A spindle's tool release stacks pistons in line, because one large piston would not fit. This part serves the middle and rear places. z runs rearwards from its cylinder ring's front face.
- Ring: 10 mm hole from z −4 to 2, with a stem seal in it; 44 mm bore from z 2. The space in front of the piston is vented.
- Behind, at z 8, is a flat stop with either a 3 mm air hole or a 9.92 mm stem with a 3 mm hole, which pushes.
- In front, at z −4, is the next piston: a flat pad with a 3 mm slot across it. It needs thrust and air from this part.
- Stroke: 1 mm forwards, ended by the ring's floor at z 2.
- Air: 0.56 MPa, from behind only. It must reach the whole rear face from the first moment.
- Thrust passed on: up to 1,660 N.
- Seal: O-ring 41 × 1.5 mm, as used throughout the spindle.
- 1.5 million strokes; 3,000 a year.

One air supply has to work every piston, so the air travels through the pistons themselves. A 3 mm hole runs right through the stem. On the rear face a 14 mm pad, 1 mm high, rests on the stop and holds the rest of the face clear, and a 3 mm slot across the pad lets air out over that face at once.

The disc is 4 mm thick, just enough for a 2 mm seal groove with 1 mm on each side. The groove's 41.4 mm root squeezes the O-ring by only 13%, since it has to slide. Disc and stem run with 0.08 mm of play, and the stem's end is chamfered to enter its seal.

The 7 mm stem leaves the disc 1 mm above the floor, which is the stroke. Its end bears on about 30 mm² beside the neighbour's slot: 1,660 / 30 = 55 MPa. Aluminium 6061-T6 carries that and saves mass. The piston is turned, then the slot is milled.

The part in build123d (millimetres):

```python
"""Piston. z runs rearwards from the stem's front end, which at rest lies at the brief's z -4."""

from build123d import *

COATED_FIT = 0.08  # running fits on anodised faces
LEAD_IN = 0.8
SEAL_W = 2
SEAL_LAND = 1
SPIGOT_L = SEAL_W + 2 * SEAL_LAND
PISTON_SEAL_ROOT = 41.4
BORE = 44
RING_L = 12
FLOOR_T, PISTON_T, STEM_D, AIR_WAY = 2, 4, 10, 3
PAD_D = 14
PAD_H = 1
ROD_GAP, COLLET_STROKE = 0.4, 0.6  # the pistons first close a gap, then open the tool's collet; the gap is set up to 0.1 wider, never closer, which would overwork the springs that shut the collet
STROKE = ROD_GAP + COLLET_STROKE
STEM_L = SPIGOT_L + FLOOR_T + STROKE
ROD_PEG_D = 4
ROD_PEG_L = 5
ROD_SHIM_T = 0.5


def boss(d, z0, z1, mode=Mode.ADD):
    with Locations((0, 0, (z0 + z1) / 2)):
        Cylinder(d / 2, abs(z1 - z0), mode=mode)


def bore(d, z0, z1):
    boss(d, z0, z1, Mode.SUBTRACT)


def band(d0, d1, z, width, mode=Mode.ADD):
    with BuildSketch(Plane.XY.offset(z)) as face:
        Circle(d1 / 2)
        Circle(d0 / 2, mode=Mode.SUBTRACT)
    extrude(face.sketch, width, mode=mode)


def groove(d0, d1, z, width):
    band(d0, d1, z, width, Mode.SUBTRACT)


def rim(d, *heights):
    """The round edges of that diameter about the axis, at those heights."""
    return [e for e in edges().filter_by(GeomType.CIRCLE) for z in heights
            if abs(2 * e.radius - d) < 1e-3 and (e.arc_center - Vector(0, 0, z)).length < 1e-3]


front = False

with BuildPart() as piston:
    boss(STEM_D - COATED_FIT, 0, STEM_L)
    boss(BORE - COATED_FIT, STEM_L, STEM_L + PISTON_T)
    boss(PAD_D, RING_L - PAD_H, RING_L)
    groove(PISTON_SEAL_ROOT, BORE, STEM_L + SEAL_LAND, SEAL_W)
    chamfer(rim(STEM_D - COATED_FIT, 0), LEAD_IN)
    with Locations((0, 0, RING_L)):  # lets air out from under the next stem
        Box(BORE, AIR_WAY, 2 * PAD_H, mode=Mode.SUBTRACT)
    if front:
        bore(ROD_PEG_D, 0, ROD_PEG_L + ROD_SHIM_T)
    else:
        Hole(AIR_WAY / 2)  # passes air on to the piston before it

result = piston.part
```
